A gantry could tip when it runs into its end stop, so a roller under a fixed rail holds it down. This part hangs from the gantry's 12 mm sole plate and carries that roller's pin. Measured from the sole's underside, the pin's axis lies 58 down. The pin has a 15 mm spigot for a plate 16 thick, turns to adjust the roller by 0.75, and is locked by a screw from the far side. The roller is 32 across, and its middle stands 24 from the face that the pin seats on. The sole has two 9 mm holes, 22 apart along the travel. A crash loads the roller with 2,400 N. A cable carrier runs 155 below the sole. 40 are needed a year.

The roller pulls to one side of the hanger, so bending decides the section: 2,400 × 32 to the plate's middle makes 77 N m. I use a plain aluminium block, 40 along the travel and 16 thick. At the pin's bore 25 × 16 remains, which gives 72 MPa.

The bore is 15 with a lead-in, right through, so the locking screw can be reached from the open side. It sits 0.75 off the middle, which centres the roller when its eccentric is at mid-setting. The block ends 74 below the sole, level with the roller's lower edge and far above the cable carrier.

Two M8 threads, 16 deep, in the top edge take screws from above. The outline is simple enough to mill from plate in two set-ups, with the edge holes drilled in a jig.

The model, in CadQuery:

```python
"""Front keeper."""

import cadquery as cq

PITCH = {3: 0.5, 4: 0.7, 5: 0.8, 6: 1, 8: 1.25, 16: 2}
TAP_DRILL = {3: 2.5, 4: 3.3, 5: 4.2, 6: 5, 8: 6.8, 16: 14}
LEAD_IN = 0.5
MAT_TOP = 889
MAT_T = 19
PANEL_T = 18
FRAME_TOP = MAT_TOP - MAT_T - PANEL_T
BEAM_H = 160
BEAM_Z = 1136
TRUCK_H = 150
TRUCK_Z = BEAM_Z - BEAM_H / 2 - TRUCK_H
SOLE_T = 12
KEEPER_ROLLER_D = 32
ECCENTRIC = 0.75
SPIGOT = 15
KEEPER_W = 40
KEEPER_T = 16
KEEPER_SCREW = 11
FRONT_KEEPER_L = 74


def seat(places, d):
    """An H7 bore with a lead-in."""
    return places.cskHole(d, d + 2 * LEAD_IN, 90)


def blind_thread(body, points, d, depth):
    body = body.pushPoints(points).hole(d, depth)
    return body.pushPoints(points).hole(TAP_DRILL[d], depth + 3 * PITCH[d])


KEEPER_SCREWS = [(0, -KEEPER_SCREW), (0, KEEPER_SCREW)]
KEEPER_ROLLER_Z = FRAME_TOP - KEEPER_ROLLER_D / 2 - (TRUCK_Z - SOLE_T)
length = FRONT_KEEPER_L

p = (
    cq.Workplane("YZ")
    .center(0, -length / 2)
    .rect(KEEPER_W, length)
    .extrude(KEEPER_T / 2, both=True)
    .edges("|X")
    .fillet(1)
)
p = blind_thread(p.copyWorkplane(cq.Workplane("XY")), KEEPER_SCREWS, 8, 16)
p = seat(
    p.copyWorkplane(cq.Workplane("YZ", origin=(KEEPER_T / 2, 0, 0)))
    .pushPoints([(ECCENTRIC, KEEPER_ROLLER_Z)]),
    SPIGOT,
)

result = p
```
